Each corner of a toy quadcopter has a downward lamp that must be seen from below and from both sides at dusk. This part closes its window and carries its light. Make 200,000 a year.

Measure from the lamp's upright axis and the lower end of its round housing. The window is a slot right across the housing, open below and on both sides. It is 5.1 mm wide at its top, 10.5 mm up, and each flank leans out by 3° toward the bottom. The housing's outside radius is 6.3 mm at 1 mm up and 6.85 mm at 10.5 mm up, with a 1 mm chamfer below. The slot runs across the arm. Toward the arm's tip the housing runs into the motor's pod, which is round too: its outside radius is 5 mm about a centre 3.2 mm from the lamp's axis at 2 mm up, 8.6 mm about 7 mm at 7 mm up, and 11.9 mm about 10.7 mm at 12.5 mm up. The walls of both are 0.9 mm thick.

The light is a 3 mm round LED on the axis, pointing down. Its 3.8 mm flange has its lower face 10.5 mm up, and its dome ends 4.2 mm below that. It runs at 8 mA and stays cool. Expect grass, grit and knocks on landing.

Polycarbonate passes the light and stands knocks low on the aircraft. The lens is injection moulded and smoked.

Its outside continues the housing's cone, 0.1 mm inside the skin so that the housing takes the scrapes at the sides, with the same 1 mm chamfer below. Its lower face is level with the housing's, and takes its share of them. Its two flats are 5 mm apart at the top and lean 3° like the window. That leaves 0.05 mm a side for glue, and the lens can't drop out below as long as the bond holds.

Toward the arm's tip the pod's skin stands outside the cone, and from about 6 mm up a lens that follows the cone alone stops short of the pod's wall. That leaves a slit at each end of the outer flat, 0.8 mm wide at the top, where grit gets in and the flat has no wall to bond to. So both ends are carried out there to 0.1 mm inside the pod's skin, which is about 1.8 mm further at the top of that flat. The lens therefore goes in one way round: turned about, those ends stand 1.7 mm out of the housing, where the assembler sees them.

A solid block would sink and cool slowly, so a slot of 10.2 x 2.8 mm is cored from the top, 9.3 mm deep. It leaves 1.1 mm along the flats at the top, 1.7 mm at its foot and 1.2 mm below, and lets light spread to both ends.

A 3.15 mm hole, 5 mm deep, centres the LED, whose flange rests on the lens's top face.

CAD program (CadQuery, mm):

```python
"""Lamp lens. Its flats lean like the window that they are glued into.

The lamp's axis is at x = y = 0, x points to the arm's tip, and the lower end of the housing is at z = 16.5.
"""

import math
import cadquery as cq

SHUT_OFF = 3
ARM_LOW = 40
LAMP_R = (7.7, 6.3)
LAMP_LOW = 16.5
LENS_WIDTH = 5
LENS_TOP = 27
POD = [(34.5, 13.2, 14.4), (29, 10.7, 11.9), (23.5, 7, 8.6), (18.5, 3.2, 5)]  # the pod's skin: height, centre, radius


def tan(degrees):
    return math.tan(math.radians(degrees))


def lens_cone():
    taper = (LAMP_R[0] - LAMP_R[1]) / (ARM_LOW + 0.5 - LAMP_LOW)
    r = LAMP_R[1] - 0.1
    return (
        cq.Workplane("XZ")
        .polyline([
            (0, LAMP_LOW),
            (r - 1, LAMP_LOW),
            (r, LAMP_LOW + 1),
            (r + taper * (LENS_TOP - LAMP_LOW), LENS_TOP + 1),
            (0, LENS_TOP + 1),
        ])
        .close()
        .revolve(360, (0, 0, 0), (0, 1, 0))
    )


def lens_pod():
    """Carries the lens's ends out to the pod's skin, toward the arm's tip."""
    rings = [cq.Wire.makeCircle(r - 0.1, cq.Vector(x, 0, z), cq.Vector(0, 0, 1)) for z, x, r in POD]
    return cq.Workplane(obj=cq.Solid.makeLoft(rings))


def window():
    """The shape of the housing's window, which here trims the lens to its flats and its top. It widens from the outline at its foot toward its mouth."""
    depth = LENS_TOP - (LAMP_LOW - 1)
    widening = 2 * depth * tan(SHUT_OFF)
    return (
        cq.Workplane("XY", origin=(0, 0, LENS_TOP))
        .rect(LENS_WIDTH, 18)
        .workplane(offset=-depth)
        .rect(LENS_WIDTH + widening, 18 + widening)
        .loft(ruled=True)
    )


top = cq.Workplane("XY", origin=(0, 0, LENS_TOP))
slot = top.slot2D(10.2, 2.8, 90).extrude(LAMP_LOW + 1.2 - LENS_TOP, taper=0.6, combine=False)
led = (
    cq.Workplane("XY", origin=(0, 0, LENS_TOP))
    .circle(3.15 / 2)
    .extrude(-5, taper=0.6, combine=False)
)  # for a 3 mm LED

result = lens_cone().union(lens_pod()).intersect(window()).cut(slot).cut(led)
```
